Four posts hang under a bridge's girders and guide a platform that rides up and down between them. Design one post.

Datum: the girder's underside, at the centre of the bridge.
- The post carries a guide bar, 20 x 30 mm, whose back lies 550 mm from the centre along the girder and whose middle lies 265 mm from it across.
- The bar comes with six holes for M8 screws, 45, 245, 445, 645, 845 and 1045 mm below the datum.
- The platform's lowest shoe reaches 1085 mm down.
- Cross ties join the post to its partner, 530 mm away across the girders.
- A gripper's side plates pass 320 mm from the centre, across. Bolt heads on their inner faces pass right beside the post, 308.5 mm from the centre.
- Sway load across: a pair of opposite 0.9 kN forces 360 mm apart, plus 140 N, at any height.
- 80 a year.

The guide bar needs a flat, straight backing over its whole length, so I choose rectangular tube, 80 x 60 x 6 mm in S235, sawn to 1090 mm. That ends 5 mm below the lowest shoe.

The 60 mm side lies across the girders. It reaches 295 mm from the centre and leaves 25 mm to the passing gripper plates, and 13.5 mm to their bolt heads.

Taken alone, without help from the ties, the post sees 0.9 x 0.36 + 0.14 x 1.09 = 0.48 kN m at the girder. With a modulus of about 24 600 mm³ that is 20 MPa.

The 6 mm wall is there for the screws too. Six M8 threads go straight into the inner face at 200 mm pitch, with nearly five turns each, so no nuts are needed inside a closed tube. The top end is cut square and welded to the girder.

CAD program (FreeCAD, mm):

```python
"""Cage post, drawn lying along x about its own middle. As hung, +x is up, with that end at the girder's underside, and the tapped face at -y looks toward the bridge's centre."""

import FreeCAD as App
import Part
from FreeCAD import Vector

BACK = Vector(0, 1, 0)
CAGE_TUBE = (80, 60, 6)  # w, h, wall
CAGE_POST_L = 1090
GUIDE_BAR_SCREWS = (6, 200)


def row(count, pitch, y=0, z=0):
    return [Vector((k - (count - 1) / 2) * pitch, y, z) for k in range(count)]


def rounded_bar(w, h, r, length):
    bar = Part.makeBox(length, w, h, Vector(-length / 2, -w / 2, -h / 2))
    corners = [e for e in bar.Edges if abs(e.Length - length) < 1e-6]
    return bar.makeFillet(r, corners)


def stock(section, length):
    """A length of bar along x, about the origin."""
    w, h, wall = section
    outside = rounded_bar(w, h, 2 * wall, length)
    inside = rounded_bar(w - 2 * wall, h - 2 * wall, wall, length)
    return outside.cut(inside)


def drill(shape, d, depth, points, along):
    return shape.cut([Part.makeCylinder(d / 2, depth, point, along) for point in points])


w, h, wall = CAGE_TUBE
post = stock(CAGE_TUBE, CAGE_POST_L)
post = drill(post, 8, wall, row(*GUIDE_BAR_SCREWS, -w / 2), BACK)

result = post
Part.show(result)
```
